In a spring-driven circuit breaker this shaft takes the ratchet's turning, stretches two closing springs and drives the closing cam. 1,500 a year.

Positions are along the shaft from its middle. Bearings of 20 mm bore lie at ±20 to ±26, their inner flanges 40 apart. The cam, 4.8 thick, is centred at +1.6. A prop (26.2 bore) swings freely at −3.9 to −0.9, a rocker (20 bore) at −31.5 to −26.5. The ratchet wheel is at −40 to −32.2, a stop disc at +35 to +40, and the spring cranks at ±48 to ±56. Wheel, disc, cranks and cam must turn with the shaft.

Each spring pulls up to 620 N, at ±76 and on a 20 mm radius. Rarely, the pawl stops the shaft dead with an estimated 8.5 kN at 38 mm radius. It turns one way, greased for life, for 3,000 operations.

The pawl's blow decides the steel, not the springs: 8.5 kN x 38 mm = 323 N m. A 16 mm round, which fits inside the shaft's flatted ends, would see 16 x 323,000 / (π x 16³) = 402 MPa in shear. Plain carbon steel would yield, so the shaft is 42CrMo4, quenched and tempered. The margin is small and needs an endurance test.

It is turned from bar. The middle is 26 mm in diameter and 39.6 mm long, so it locates between the bearing flanges with 0.4 mm of play and carries the free prop. Journals are ground to 19.95 mm.

Flats do the driving, so no keyway is needed: 21 mm across for the cam, 16 mm for wheel, disc and cranks. The cam's flats stop at its far face and leave a shoulder there. Cross holes of 3 mm at ±52 pin the cranks.

Two flats alone would be too weak a seat for the wheel under the pawl's blow. Only half of each would bear, 5.96 mm wide and 7.8 mm long, so even a uniform pressure would be 323,000 / (7.8 x 5.96²) = 1,166 MPa, where the steel yields at about 750 MPa: the flats would dent and the wheel work loose. So the shaft has two more flats there, also 16 mm across and square to the first, from −56 to −32.2, for a wheel with a square bore. That halves the uniform pressure to 583 MPa, but it rises from the middle of a flat to its edge and peaks there at some 1.5 x 583 = 874 MPa, which would still dent it. So the wheel's designer is asked to make the wheel in one piece with the 8 mm sleeve beside it, on which the charging handle turns, with a 16 mm square bore that sits on the flats from −48 to −32.2. Over these 15.8 mm the peak is 874 x 7.8 / 15.8 = 431 MPa, and the 16 mm round still fits inside. The bore's corners are to be rounded to 20 mm across, which leaves the 26 mm sleeve 3 mm of wall; sharp ones would leave 1.7 mm. The wheel fits four ways round and only one is right, so it and the shaft's end at −56 are each to be marked with a punched dot, which the program does not draw.

The part in FreeCAD (millimetres):

```python
"""Cam shaft."""

import FreeCAD as App
import Part
from FreeCAD import Vector

HANDS = (-1, 1)
RUN = 0.05
CAM_CROSS_PIN = 3
PLATE_X = 22
JOURNAL = 20
JOURNAL_FLATS = 16
CAM_SEAT = (26, 21)
CAM_X = 1.6
CAM_T = 4.8
CRANK_X = (48, 56)
DISC_X = 35
RATCHET_X = (-40, -32.2)
X, Z = Vector(1, 0, 0), Vector(0, 0, 1)


def turned(start, *steps, lead=0.3):
    """A round piece along z from start; each step is a diameter and where it ends. Both ends are chamfered."""
    corners, z = [], start
    for d, end in steps:
        corners += [(d / 2, z), (d / 2, end)]
        z = end
    first, last = corners[0][0], corners[-1][0]
    corners = [(0, start), (first - lead, start), (first, start + lead), *corners[1:-1], (last, z - lead), (last - lead, z), (0, z)]
    # The seam lies on +y, where the flats are milled
    points = [Vector(0, r, h) for r, h in corners]
    profile = Part.Face(Part.makePolygon(points + points[:1]))
    return profile.revolve(Vector(0, 0, 0), Z, 360)


def flats(shaft, start, end, across):
    """Mills two flats on a shaft along z."""
    for hand in HANDS:
        y = hand * (across / 2 + 5)
        shaft = shaft.cut(Part.makeBox(40, 10, end - start, Vector(-20, y - 5, start)))
    return shaft


collar, end = PLATE_X - 2.2, CRANK_X[1]
part = turned(-end, (JOURNAL - RUN, -collar), (CAM_SEAT[0], collar), (JOURNAL - RUN, end), lead=0.5)
part = flats(part, CAM_X - CAM_T / 2, collar, CAM_SEAT[1])
part = flats(part, -end, RATCHET_X[1], JOURNAL_FLATS)
for hand in HANDS:  # two more, square to the first, for the ratchet wheel's square bore
    x = hand * (JOURNAL_FLATS / 2 + 5)
    part = part.cut(Part.makeBox(10, 40, RATCHET_X[1] + end, Vector(x - 5, -20, -end)))
part = flats(part, DISC_X, end, JOURNAL_FLATS)
for hand in HANDS:
    pin = Vector(-JOURNAL, 0, hand * sum(CRANK_X) / 2)
    part = part.cut(Part.makeCylinder(CAM_CROSS_PIN / 2, 2 * JOURNAL, pin, X))

result = part
Part.show(result)
```
